A small robot's wheel gearbox is closed on the wheel side by this half. All sizes in mm from the output axis in the parting plane: x towards the motor, y up, z towards the wheel.

- Carries the 5.4 output journal at x = 0; 15 N if one wheel takes the whole robot.
- Supports a 2 mm gear pin at x = 12 that ends at z = 10. A gear on it ends at z = 7.85. Gears reach 8.5 from the pin's axis and 9.4 from the output axis.
- Fits two pegs, 1.8 across and 2.5 long, at x = -8.4, y = ±8.5.
- Held by two 2 x 13 tapping screws, heads 3.8 x 1.65, at x = 22.8, y = ±4.8. They need at least 5 of thread in the other half.
- A flat plate lies on the outer face, z = 9.4, from x = 15.1 to 26.1. Two M3 screws enter there at x = 20.6, y = ±8.75.
- The wheel's hub, 9.6 across, starts at z = 11.
- Motor: 20 across, 15 over flats, front face at x = 25.8 with a nose 6 across and 1.6 long, held by a hooked strap 1 thick with an eye 4.4 wide.
- Needed: 10,000 a year.

The outer face decides most of this part, because a plate must lie flat on it where the screws are. The heads therefore sit in counterbores at z = 7.6. They end 0.15 mm below the face and leave 5.4 mm of thread for the other half. Local pads keep 1.2 mm of plastic under them.

I mould it in ABS with a 1.4 mm outer wall. The journal runs in a plain hole; 15 N on 5.4 x 1.4 mm is 2 MPa.

The gear pin is longer than the room inside. It ends in a round cap that rises to z = 11, in the free space between hub and plate, with 0.9 mm of roof over it. A lead-in helps the pin find its seat when the box is closed blind. The M3 holes have lead-ins too, since the screws enter from this side.

The peg holes are 5 mm deep, so the pegs never bottom. The neck for the motor carries a hook for the strap, formed through a window.

The part in CadQuery (millimetres):

```python
"""Gearbox lid. The outboard half: the gear pin ends under its round cap, and the screws' heads lie sunk."""

import math
import cadquery as cq

SIDES = (-1, 1)  # below and above the output axis
GEARBOX_H = 22.5
M3 = 3
M3_CLEAR = 3.2
GEARBOX_W = 18.8
GEARBOX_NOSE, GEARBOX_BACK, NECK_END, NECK_W = -11.2, 25.8, 36.8, 17.4
GEARBOX_CORNER_R, GEARBOX_EDGE_R = 2.5, 0.5
SIDE_WALL, FLOOR_WALL, DRAFT, CORE_DRAFT = 1.2, 1.4, 0.75, 0.6
ROOM_Z = GEARBOX_W / 2 - FLOOR_WALL
MOUNT_X, MOUNT_PITCH, MOUNT_BOSS_D = 20.6, 17.5, 5.4
CASE_SCREW_X = 22.8
CASE_SCREW_PITCH = 9.6
CASE_SCREW_Z = 7.6
CASE_BOSS_D = 4
CASE_CLEAR_D = 2.15
CASE_HEAD_D = 4.1
PEG_AT = (-8.4, 8.5)
PEG_D = 1.8
PEG_L = 2.5
PEG_BOSS_D = 3.8
MOUNTS = [(MOUNT_X, side * MOUNT_PITCH / 2) for side in SIDES]
CASE_SCREWS = [(CASE_SCREW_X, side * CASE_SCREW_PITCH / 2) for side in SIDES]
PEGS = [(PEG_AT[0], side * PEG_AT[1]) for side in SIDES]
PIN_D = 2
PIN_L = 18
PIN_BOSS_D = 4.4
PIN_CAP_H = 1.6
LUG_X, LUG_L, LUG_W, LUG_H, HOOK_L, HOOK_GAP = 29.5, 3, 4, 2.4, 0.8, 1.3
RUN_PLAY = 0.2
LEAD_IN = 0.3
PIN_PLAY = 0.05
MODULE = 0.5
SLOW_PINION = 16
SLOW_WHEEL = 32
PIN_X = MODULE * (SLOW_PINION + SLOW_WHEEL) / 2
SHAFT_D = 5.4
MOTOR_D = 20
MOTOR_FLATS = 15
MOTOR_NOSE_D = 6


def slope(angle):
    return math.tan(math.radians(angle))


def gearbox_plan(inset, back):
    """Plan of the gear room, with rounded corners at the nose."""
    front = GEARBOX_NOSE + inset
    return (
        cq.Sketch()
        .push([((front + back) / 2, 0)])
        .rect(back - front, GEARBOX_H - 2 * inset)
        .reset()
        .vertices("<X")
        .fillet(GEARBOX_CORNER_R - inset)
        .reset()
    )


def cones(places, z, bottom_r, top_r, height):
    """Upright cones that stand at height z."""
    cone = cq.Solid.makeCone(bottom_r, top_r, height)
    return cq.Workplane("XY").pushPoints([(x, y, z) for x, y in places]).eachpoint(lambda loc: cone.moved(loc))


def cored_holes(places, small_d, depth):
    """Holes from z = 0 that narrow upward by the draft."""
    return cones(places, 0, small_d / 2 + depth * slope(CORE_DRAFT), small_d / 2, depth)


def neck_block(d, flat, x0, x1):
    """Half of a flat-sided cylinder along x, with draft on its ends."""
    barrel = cq.Workplane("YZ", origin=(x0, 0, 0)).circle(d / 2).extrude(x1 - x0)
    return (
        cq.Workplane("XZ")
        .polyline([(x0, 0), (x1, 0), (x1 - flat * slope(DRAFT), flat), (x0 + flat * slope(DRAFT), flat)])
        .close()
        .extrude(d, both=True)
        .intersect(barrel)
    )


def hook_window():
    """The opening through which the mould reaches under the strap's hook."""
    length = HOOK_L + 0.4
    return cq.Workplane("XY", origin=(LUG_X - length, 0, 0)).box(
        length, LUG_W + 0.4, NECK_W / 2 + HOOK_GAP, centered=(False, True, False)
    )


def gear_room():
    """Plan of the room between the walls and bosses."""
    room = gearbox_plan(SIDE_WALL, GEARBOX_BACK - FLOOR_WALL)
    for places, d in ((MOUNTS, MOUNT_BOSS_D), (CASE_SCREWS, CASE_BOSS_D), (PEGS, PEG_BOSS_D)):
        room = room.push(places).circle(d / 2, mode="s").reset()
    return room.faces("<X").val()


def housing_outside():
    """Half of the gearbox's outer form, with the motor's neck and the strap's hook."""
    flat = NECK_W / 2
    hook = (
        cq.Workplane("XZ")
        .polyline([
            (LUG_X, flat), (LUG_X + LUG_L, flat), (LUG_X + LUG_L, flat + HOOK_GAP), (LUG_X + LUG_L / 2, flat + LUG_H),
            (LUG_X - HOOK_L, flat + LUG_H), (LUG_X - HOOK_L, flat + HOOK_GAP), (LUG_X, flat + HOOK_GAP),
        ])
        .close()
        .extrude(LUG_W / 2, both=True)
    )
    return (
        cq.Workplane("XY")
        .placeSketch(gearbox_plan(0, GEARBOX_BACK))
        .extrude(GEARBOX_W / 2, taper=DRAFT)
        .faces(">Z")
        .edges()
        .fillet(GEARBOX_EDGE_R)
        .union(neck_block(GEARBOX_H - 0.1, flat, GEARBOX_BACK - 1, NECK_END))
        .union(hook)
    )


def housing_half():
    """The lid's shell, with its bosses, motor seat, journal hole and M3 holes; open at z = 0."""
    seat_x = GEARBOX_BACK - MOTOR_FLATS / 2 * slope(DRAFT)
    room = cq.Workplane("XY").add(gear_room()).extrude(ROOM_Z, taper=DRAFT)
    motor_nose = (
        cq.Workplane("YZ", origin=(GEARBOX_BACK - FLOOR_WALL / 2, 0, 0))
        .circle((MOTOR_NOSE_D + 0.1) / 2)
        .extrude(FLOOR_WALL, both=True)
    )
    journal = cq.Workplane("XY").circle((SHAFT_D + RUN_PLAY) / 2).extrude(GEARBOX_W / 2, both=True)
    return (
        housing_outside()
        .cut(room)
        .cut(neck_block(MOTOR_D + 0.1, MOTOR_FLATS / 2 + 0.05, seat_x, NECK_END + 1))
        .cut(hook_window())
        .cut(motor_nose)
        .cut(cored_holes(MOUNTS, M3_CLEAR - 0.1, GEARBOX_W / 2))
        .cut(journal)
    )


def mount_lead_ins():
    """The long screws enter through the lid."""
    return cones(MOUNTS, GEARBOX_W / 2 - LEAD_IN, M3 / 2, M3 / 2 + LEAD_IN, LEAD_IN)


pin_cap = cones([(PIN_X, 0)], GEARBOX_W / 2, PIN_BOSS_D / 2, PIN_BOSS_D / 2 - 0.2, PIN_CAP_H)
pin_hole = (
    cq.Workplane("XY", origin=(PIN_X, 0, ROOM_Z))
    .circle((PIN_D + PIN_PLAY) / 2)
    .extrude(PIN_L - 2 * ROOM_Z + 0.1)
)
pin_lead_in = cones([(PIN_X, 0)], ROOM_Z, PIN_D / 2 + LEAD_IN, PIN_D / 2 - LEAD_IN, 2 * LEAD_IN)
screw_pads = (
    cq.Workplane("XY", origin=(0, 0, CASE_SCREW_Z - SIDE_WALL))
    .pushPoints(CASE_SCREWS)
    .circle(CASE_HEAD_D / 2 + 1)
    .extrude(ROOM_Z - CASE_SCREW_Z + SIDE_WALL)
    .intersect(cq.Workplane("XY").add(gear_room()).extrude(ROOM_Z))
)
screw_heads = (
    cq.Workplane("XY", origin=(0, 0, CASE_SCREW_Z))
    .pushPoints(CASE_SCREWS)
    .circle(CASE_HEAD_D / 2)
    .extrude(GEARBOX_W)
)

lid = (
    housing_half()
    .union(pin_cap)
    .cut(pin_hole)
    .cut(pin_lead_in)
    .union(screw_pads)
    .cut(cored_holes(CASE_SCREWS, CASE_CLEAR_D, CASE_SCREW_Z))
    .cut(screw_heads)
    .cut(cored_holes(PEGS, PEG_D, 2 * PEG_L))
    .cut(mount_lead_ins())
)

result = lid
```
